- Two of these stand on a lift's base plate and carry the deck of its belt motor, one on each side of the pulley. 40 a year.
- Datum: the motor's axis, with y toward the driven pulley, and z up from the base plate.
- Base plate: M4 threads at x ±28, y −30 and 55.
- Motor deck: 66 x 109 x 6, over x ±33 and y −42 to 67. Slots above the same four points let it slide along y to tension the belt.
- Pulley: 36 across its flanges, from z 9 to 42. Its clamp hub takes up z 22 to 42. The belt leaves toward +y.
- Motor: 0.65 kg, standing on the deck. Its 8 mm shaft reaches 25 below the deck's top.
- Belt pull: up to 60 N.
- The shaft must stay parallel to the driven screw.

Height is what matters here. The deck has to clear the pulley at 42 mm, yet the shaft reaches only 25 mm below the deck's top. At 45 mm the hub has 3 mm of air above it and the shaft still fills 16 mm of it. Every millimetre more would be lost from that grip.

Each cheek is a block of aluminium 6061-T6, 10 x 109 x 45 mm, milled from plate and anodised. Milling gives both the same height, which keeps the shaft upright and the belt on its pulleys.

Two plain 4.5 mm holes run through the full height. One long M4 screw in each clamps deck, cheek and base together, so the cheek needs no threads. The 10 mm thickness leaves 2.75 mm beside the holes, and 5 mm between cheek and pulley flange.

The long side lies along the belt, so its 60 N meets the cheek in its stiff direction. Between the two cheeks the way to the driven pulley stays open for the belt.

CAD program (CadQuery, mm):

```python
"""Motor cheek. The origin is its low corner: x -33 for one cheek and 23 for the other, y -42 from the motor's axis, z 0 on the base plate."""

import cadquery as cq

CLEARANCE = {3: 3.4, 4: 4.5, 5: 5.5, 6: 6.6, 8: 9}
MOTOR_CHEEK = (509 - 499, 227 - 118, 772 - 727)


def make_motor_cheek():
    x, y, z = MOTOR_CHEEK
    return (
        cq.Workplane("XY")
        .box(x, y, z, centered=False)
        .faces(">Z")
        .workplane(centerOption="CenterOfBoundBox")
        .rarray(1, y - 2 * 12, 1, 2)
        .hole(CLEARANCE[4])
    )


result = make_motor_cheek()
```
